Job: carry the turning power from a drill press spindle into a drilling head that is clamped separately on the quill.

On the machine's side there is a Morse 2 socket with a tang slot, DIN 228 B. On the head's side, the spindle has a hexagon socket, 12 mm across flats with 0.5 mm corner radii. The hexagon is 16 mm long, and the hole behind it goes on to 29 mm from the mouth. Measured from the Morse gauge line, that mouth lies 2 to 20 mm away, depending on the machine. The two axes may be 0.15 mm apart, and the quill alone must locate the head. The head is slid on and off while this part stays in the machine; a drift knocks it out afterwards.

Peak torque is 15 N m, with no thrust. Quantity: 300 a year.

The head must slide and find its own centre on the quill, so the shank ends in a loose hexagon, 11.7 mm across flats. That leaves 0.15 mm of play on each side for the offset between the axes.

The hexagon is 28 mm long and starts 2 mm beyond the gauge line. With the socket's mouth 20 mm away it still enters 10 mm; at 2 mm, where the shoulder just meets the mouth, it enters 28 mm and stays 1 mm clear of the bottom. Its inscribed circle alone carries 15 N m at 48 MPa.

The other end is a standard Morse 2 taper with a 6.3 mm tang for the slot and the drift. I use 42CrMo4, hardened, with the taper ground. Centre holes at both ends serve turning and grinding. The hexagon is milled with the shank held by its taper, so that it runs true to it.

CAD program (OpenSCAD, mm):

```openscad
// Drive shank. z counts from its shoulder, 2 mm beyond the Morse gauge line; the hexagon points to +z.

$fn = 96;

ROOT_R = 0.5;  // inside corners at the foot of the hexagon's flats
CENTRE_HOLE_D = 3;  // for turning and grinding between centres
CENTRE_ANGLE = 60;
SOCKET_AF = 12;
MORSE_D = 17.78;  // Morse taper 2 to DIN 228 B, from its gauge line
MORSE_TAPER = 20.02;
MORSE_L = 75;
TANG_D = 13.5;  // DIN 228 B
TANG_T = 6.3;
TANG_L = 16;
TANG_R = 6;
GAUGE_AT = 2;
SHANK_EDGE = 1;
HEX_D = 13.4;
HEX_L = 28;
HEX_PLAY = 0.3;  // the play takes up an offset between the machine's quill and spindle
SHANK_L = GAUGE_AT + MORSE_L;

// Revolves an outline of [diameter, z] about the z axis.
module turned(outline) {
    rotate_extrude()
        polygon([for (p = outline) [p[0] / 2, p[1]]]);
}

function drill_point(d, angle = 140) = d / 2 / tan(angle / 2);

// The taper's diameter so far from the shank's shoulder.
function morse_d(length) = MORSE_D - (length - GAUGE_AT) / MORSE_TAPER;

module rounded_square(size, r, center = false) {
    offset(r = r) offset(delta = -r) square(size, center = center);
}

taper_l = SHANK_L - TANG_L;
centre_l = drill_point(CENTRE_HOLE_D, CENTRE_ANGLE);

module shank() {
    turned([
        [0, HEX_L - centre_l], [CENTRE_HOLE_D, HEX_L],
        [HEX_D - 2 * SHANK_EDGE, HEX_L], [HEX_D, HEX_L - SHANK_EDGE], [HEX_D, 0],
        [morse_d(0), 0], [morse_d(taper_l), -taper_l],
        [TANG_D, -taper_l], [TANG_D, SHANK_EDGE - SHANK_L], [TANG_D - 2 * SHANK_EDGE, -SHANK_L],
        [CENTRE_HOLE_D, -SHANK_L], [0, centre_l - SHANK_L]
    ]);
}

module hex_flat() {
    translate([0, (SOCKET_AF - HEX_PLAY) / 2, 0])
        rotate([90, 0, 90])
            linear_extrude(height = 2 * HEX_D, center = true)
                rounded_square([HEX_D, 2 * HEX_L], ROOT_R);
}

module tang_flat() {
    rotate([90, 0, 0])
        linear_extrude(height = 2 * TANG_D, center = true)
            rounded_square([TANG_D, 2 * TANG_L], TANG_R, center = true);
}

difference() {
    shank();

    // the hexagon's flats
    for (turn = [0 : 60 : 300])
        rotate([0, 0, turn]) hex_flat();

    // the tang's flats
    for (side = [-1, 1])
        translate([side * (TANG_T + TANG_D) / 2, 0, -SHANK_L]) tang_flat();
}
```
